- Floor of a palletizer's base: it carries the lift column and cabinet and ties the supports below together.
- Datum: column axis; x toward the operator; mm.
- Below: three runners 60 wide along x, at y = 0 and ±400. The base may cover x −620 to 1080 and y ±440.
- Above: a square pedestal, 250 outside, walls 9.5 thick, on the datum. It brings up to 1900 N m in a hard stop.
- M16 floor anchors at x = −472 and 930, y = ±400, tightened from above.
- M6 screws: side panels at x = −200, 200, 900, y = ±211; scanner bracket at (911, ±30); cord cover at x = −530, −310, y = ±165; guide plates at (1030, ±380).
- M12 lifting eyes at (640, ±340).
- Four thin cables pass down at (−200, 100).
- Indoors, dusty; 150 a year.

The pedestal's moment sets the thickness. Its walls are 240 mm apart, so 1900 N m becomes 7.9 kN on each side. Each lands between the middle runner and an outer one: 7.9 kN × 90 × 250 / 340 gives 523 N m. Over a strip 250 mm wide, 15.88 mm plate sees 50 MPa, where 8 mm would see nearly 200.

I cut it from S235 plate by laser, since the outline is all flat work and the steel welds readily to runners and pedestal. The threads' cores, 5 and 10.3 mm, are too narrow for a clean laser cut through 15.88 mm, so they are drilled. It measures 1682 × 860 mm, with 65 mm cut off each corner. Four pockets, 120 × 60 mm, open the edges over the anchors, so a spanner comes straight down.

The plate is thick enough to be tapped through: fourteen M6 threads and four M12, with no nuts to hold underneath. The two at (911, ±30) come out right over the middle runner's edges, so they are tapped before welding, and the runner's welds stop 15 mm short of them on either side. A 20 mm hole passes the cables. Two shallow notches are cut in the front edge. Powder coat follows welding.

The eyes at x = 640 can't lift the base level by themselves: they stand 411 mm ahead of the plate's middle, and the column is farther back still, so the rear would drop. I therefore added two more M12 threads, at (−180, ±340), 409 mm behind the middle. The base is lifted by all four: its weight hangs between the pairs, and rear slings a little shorter than the front ones set it level.

The part in OpenSCAD (millimetres):

```openscad
// Deck.

$fn = 96;
eps = 0.1;

DECK_T = 15.88;
BASE_REAR = -612;
BASE_FRONT = 1070;
BASE_HALF = 430;
BASE_CORNER = 65;
POCKET_FROM = 80;
POCKET_TO = 200;
FOOT_T = 4.76;
DECK_WAY = [-200, 100];
DECK_EYES = [[-180, 640], 340];  // threads for lifting eyes
DECK_CORNER_HOLE = [1030, 380];  // threads for guide plates
DECK_NOTCH = [56, 172, 18];  // from, to and depth of the notches in front
COVER_HALF = 150;
COVER_L = 280;
COVER_FOOT = 28;
GROMMET_HOLE = 20;
SCANNER = 104;
CABINET_HALF = 225;
SEAM_IN = 14;
FRONT = 1045;
REAR = -275;

function xy(p) = [p.x, p.y];
function unit(v) = v / norm(v);

// Points of the arc that rounds a corner between its two neighbours.
function arc(before, corner, after, r) =
    let (
        a = unit(before - corner),
        b = unit(after - corner),
        half = acos(a * b) / 2,
        centre = corner + unit(a + b) * r / sin(half),
        start = corner + a * r / tan(half) - centre,
        from = atan2(start.y, start.x),
        sweep = sign(cross(b, a)) * (180 - 2 * half),
        steps = max(1, round(abs(sweep) * $fn / 360))
    )
    [for (i = [0:steps]) centre + r * [cos(from + sweep * i / steps), sin(from + sweep * i / steps)]];

// An outline through corners [x, y, radius]; radius 0 leaves the corner sharp.
function outline(points) =
    let (n = len(points))
    [for (i = [0:n - 1])
        let (p = points[i])
        each p.z > 0
            ? arc(xy(points[(i + n - 1) % n]), xy(p), xy(points[(i + 1) % n]), p.z)
            : [xy(p)]];

function corners(apart, centre, other) =
    [for (a = [-1, 1], b = [-1, 1]) centre + [a * apart / 2, b * other / 2]];

module holes(spots, d) {
    for (p = spots)
        translate([p.x, p.y, -eps])
            cylinder(d = d, h = DECK_T + 2 * eps);
}

SIDE_Y = BASE_HALF - BASE_CORNER;
FLOOR_SCREWS_X = [-200, 200, 900];  // the side panels stand on these
SCANNER_X = FRONT - 8 - SCANNER;  // back of the front scanner
SCANNER_FEET = [for (s = [-1, 1]) [SCANNER_X - 22, s * 30]];
COVER_SCREWS = corners(COVER_L - 60, [REAR - 5 - COVER_L / 2, 0], 2 * COVER_HALF + COVER_FOOT + 2);

near = DECK_NOTCH[0];
far = DECK_NOTCH[1];
deep = DECK_NOTCH[2];

side = [
    [BASE_REAR, SIDE_Y, 0],
    [BASE_REAR + BASE_CORNER, BASE_HALF, 0],
    for (x = [[BASE_REAR + POCKET_FROM, BASE_REAR + POCKET_TO],
              [BASE_FRONT - POCKET_TO, BASE_FRONT - POCKET_FROM]])
        each [
            [x[0], BASE_HALF, 0],
            [x[0], SIDE_Y + FOOT_T, 12],
            [x[1], SIDE_Y + FOOT_T, 12],
            [x[1], BASE_HALF, 0]
        ],
    [BASE_FRONT - BASE_CORNER, BASE_HALF, 0],
    [BASE_FRONT, SIDE_Y, 0],
    [BASE_FRONT, far, 20],
    [BASE_FRONT - deep, far - deep, 20],
    [BASE_FRONT - deep, near + deep, 20],
    [BASE_FRONT, near, 20]
];
other_side = [for (i = [len(side) - 1:-1:0]) [side[i].x, -side[i].y, side[i].z]];

difference() {
    linear_extrude(DECK_T)
        polygon(outline(concat(side, other_side)));

    holes([DECK_WAY], GROMMET_HOLE);  // the four cables' way down

    holes([for (s = [-1, 1]) [DECK_CORNER_HOLE.x, s * DECK_CORNER_HOLE.y]], 6);
    holes([for (x = FLOOR_SCREWS_X, s = [-1, 1]) [x, s * (CABINET_HALF - SEAM_IN)]], 6);
    holes(SCANNER_FEET, 6);
    holes(COVER_SCREWS, 6);

    holes([for (x = DECK_EYES[0], s = [-1, 1]) [x, s * DECK_EYES[1]]], 12);  // a pair each side of the load's middle
}
```
